- End flange of a large sheet steel air duct; the same part is wanted at both ends.
- Duct: 830 outside, 3 mm wall, mild steel. Datum: its axis and its end face.
- Front end: carries a cast nose of about 14 kg, whose lip lies on the flange with a flat seat 886 across; the nose's wall stands further out.
- Rear end: carries a spun inlet bell and the posts of a fan guard.
- Nose, bell and posts all use twelve M6 screws on an 860 circle, the first at 15° from the horizontal.
- The flange must keep the thin duct round, and must not stand in the air stream.
- Shocks of 5 g while driving over rubble.
- Outdoors, wet and hot. 80 a year.

A 3 mm shell can neither hold threads nor stay round at an open end, so each end gets a flat ring of 10 mm S235. Laser cutting makes outline and hole pattern in one go, and the ring stays flat, which a rolled bar wouldn't without further work.

It is 884 across, so its edge lies 1 mm inside that of the nose's seat all round. The bore is 826, just larger than the duct's 824, so no edge reaches into the air. The ring is welded on the duct's end face.

The holes are tapped M6 through the full 10 mm, ten turns of thread. They leave 9 mm of metal outside them, and 12 between them and the duct's outer face for the weld. At 5 g the nose pulls with about 0.7 kN, less than 60 N for each screw.

The part in CadQuery (millimetres):

```python
"""Drum ring."""

from math import cos, radians, sin
import cadquery as cq


def polar(r, angle, about=(0, 0)):
    return about[0] + r * cos(radians(angle)), about[1] + r * sin(radians(angle))


EDGE_BREAK = 0.3  # on cut edges that a hand meets
DRUM_R = 415
DRUM_T = 3
DRUM_IN = DRUM_R - DRUM_T
RING_R, RING_T, RING_SCREWS = 442, 10, [polar(430, 15 + 30 * i) for i in range(12)]

ring = (
    cq.Workplane("XY")
    .circle(RING_R)
    .circle(DRUM_IN + 1)
    .extrude(RING_T)
    .edges("%CIRCLE")
    .chamfer(EDGE_BREAK)
    .faces(">Z")
    .workplane(origin=(0, 0, 0))
    .pushPoints(RING_SCREWS)
    .hole(6)
)

result = ring
```
